- Cuts grass under a robotic mower, at least 260 mm wide.
- The hub centres it on a 20 mm spigot, 1.8 high, and clamps it with four M5 screws on a 38 mm circle.
- Guard: inner radius 148 mm.
- Speed 3,000 rpm, either way round; 0.5 N m steady, 1.2 at peak.
- It will meet twigs, roots and the odd stone, and no piece may fly off.
- Always damp, seldom cleaned.
- Hire staff change it, so it should last. 3,000 a year for new mowers, spares apart.

With 0.5 N m to spend, the blade has to be thin and sharp. I cut a flat star by laser from hard 301 strip, 2 mm thick: springy enough to take a root, and stainless.

Four points reach 145 mm, which cuts 290 and stays 3 mm inside the guard. Each point is 46 mm wide at its shoulder and 14 at the tip, where little strength is needed. The inner corners have a radius of 20, because a sharp one would start a crack.

Both edges of every point are ground at 20 degrees from above, which puts the cutting edge at the lower face. The motor can turn either way, so there are eight edges to wear out before a change.

Spinning is no strain: beyond the shoulder a point weighs about 28 g and pulls with 280 N, less than 4 MPa there. There are no pivots or loose tips to fly off.

CAD program (build123d, mm):

```python
"""Blade."""

import math
from build123d import *

CLEAR = {2.9: 3.2, 3: 3.4, 3.5: 3.9, 4: 4.5, 4.2: 4.6, 5: 5.5, 6: 6.6}
BLADE_R, BLADE_T, BEVEL = 145, 2, 20
BLADE_TIP, BLADE_KNEE, BLADE_ROOT = 7, (72, 23), 19
HUB_SPIGOT = 20
HUB_PCD = 38
UP = (Align.CENTER, Align.CENTER, Align.MIN)
QUARTERS = [Rot(0, 0, 90 * k) for k in range(4)]


def tan(degrees):
    return math.tan(math.radians(degrees))


def polar(radius, degrees, centre=(0, 0)):
    return centre[0] + radius * math.cos(math.radians(degrees)), centre[1] + radius * math.sin(math.radians(degrees))


def circle_of(diameter, count, start=0):
    return [polar(diameter / 2, start + 360 * k / count) for k in range(count)]


def turned(points, places):
    return [tuple((place * Pos(*point)).position)[:2] for place in places for point in points]


def polygon(points, radii=0):
    """A polygon with one radius at all corners, or {corner: radius}."""
    area = sum(a[0] * b[1] - a[1] * b[0] for a, b in zip(points, [*points[1:], points[0]]))
    with BuildSketch() as outline:
        Polygon(*(points if area > 0 else points[::-1]), align=None)
        if isinstance(radii, dict):
            for corner, radius in radii.items():
                fillet(outline.vertices().sort_by_distance((*points[corner], 0))[0], radius)
        elif radii:
            fillet(outline.vertices(), radii)
    return outline.sketch


def rounds(points, diameter, start, end, mode=Mode.ADD):
    with Locations(*[(x, y, min(start, end)) for x, y in points]):
        Cylinder(diameter / 2, abs(end - start), align=UP, mode=mode)


def holes(points, diameter, start, end):
    rounds(points, diameter, start, end, Mode.SUBTRACT)


BLADE_SCREWS = circle_of(HUB_PCD, 4, 45)


def blade_outline():
    point = [(BLADE_KNEE[0], -BLADE_KNEE[1]), (BLADE_R - 0.2, -BLADE_TIP), (BLADE_R - 0.2, BLADE_TIP), BLADE_KNEE, (BLADE_ROOT, BLADE_ROOT)]
    return polygon(turned(point, QUARTERS), {corner: 20 for corner in range(4, 20, 5)})


def cutting_edges():
    """Both edges of each point, with the metal on their left, drawn on to where the bevel runs out."""
    tip, knee = Vector(BLADE_R - 0.2, BLADE_TIP), Vector(*BLADE_KNEE)
    way = (knee - tip).normalized()
    out, end = tip - way * 4, knee + way * 24
    edges = [[(out.X, out.Y), (end.X, end.Y)], [(end.X, -end.Y), (out.X, -out.Y)]]
    return [turned(edge, [quarter]) for quarter in QUARTERS for edge in edges]


with BuildPart() as blade:
    extrude(blade_outline(), amount=BLADE_T)
    holes([(0, 0)], HUB_SPIGOT + 0.2, 0, BLADE_T)
    holes(BLADE_SCREWS, CLEAR[5], 0, BLADE_T)
    for start, end in cutting_edges():
        run = Vector(*end) - Vector(*start)
        with BuildSketch(Plane((*start, 0), (-run.Y, run.X, 0), run)):
            Polygon((-1, -tan(BEVEL)), (7, 7 * tan(BEVEL)), (-1, 7 * tan(BEVEL)), align=None)
        extrude(amount=run.length, mode=Mode.SUBTRACT)

result = blade.part
```
